Each foot of a 356 g toy robot has one driven wheel, which needs a tyre that grips hard indoor floors.

- The axle runs 11 mm above the floor.
- Rim: 18 mm across and 8 mm wide, with a bead round its middle that is 19.2 mm across and 2.4 mm wide at its foot. Measure from the rim's middle.
- The opening in the sole is 10.4 mm wide, centred on the rim.
- The motor can put 63 mN m on the wheel; the tyre must not creep round or walk off the rim.
- It goes on by hand or with a simple cone, after the rim is made.
- It must leave no marks on floors, and a child must not be able to pull it off through the sole.

We need 600,000 a year.

The tyre needs grip and enough stretch to pass a bead 19.2 mm across. TPE gives both and is injection moulded in short cycles, without the curing that rubber needs.

The bore is 17.55 mm, 2.5 % under the rim, so the tyre holds itself on by tension. A groove in its middle takes the bead and keeps it from walking sideways. Passing the bead stretches the bore by 9 %, which is easy for this material. The same softness lets the tyre be stripped off the mould's core in spite of the groove.

Outside it is moulded 21.6 mm across and 8 mm wide like the rim, so 1.2 mm stays free on each side in the sole. The tread is very slightly crowned and its edges are bevelled by 0.6 mm. The wall is 2 mm thick, and still 1.4 mm over the groove.

The tread is moulded 0.4 mm smaller than it runs, because it grows as the bore is stretched from 17.55 to 18 mm. On the rim it is 22 mm across, which puts the axle 11 mm above the floor. Moulded at 22 mm, it would grow to about 22.4 mm and set the axle 0.2 mm too high.

The parting line runs round the middle of the tread. Grip and marking have to be tried on real floors.

The part in FreeCAD (millimetres):

```python
"""Tyre."""

import FreeCAD as App
import Part
from FreeCAD import Vector

WHEEL_D = 22  # over the tread, when the tyre is on its rim
TREAD_GROWTH = 0.4  # by which the rim stretches the tread's diameter
WHEEL_W = 8
RIM_D = 18


w, r, tread = WHEEL_W / 2, 0.975 * RIM_D / 2, (WHEEL_D - TREAD_GROWTH) / 2
profile = Part.makePolygon([
    Vector(-w, r, 0),
    Vector(-w, tread - 0.6, 0),
    Vector(-w + 0.6, tread - 0.05, 0),
    Vector(0, tread, 0),
    Vector(w - 0.6, tread - 0.05, 0),
    Vector(w, tread - 0.6, 0),
    Vector(w, r, 0),
    Vector(1.25, r, 0),
    Vector(0.95, r + 0.65, 0),
    Vector(-0.95, r + 0.65, 0),
    Vector(-1.25, r, 0),
    Vector(-w, r, 0),
])
tyre = Part.Face(profile).revolve(Vector(0, 0, 0), Vector(1, 0, 0), 360)

result = tyre
Part.show(result)
```
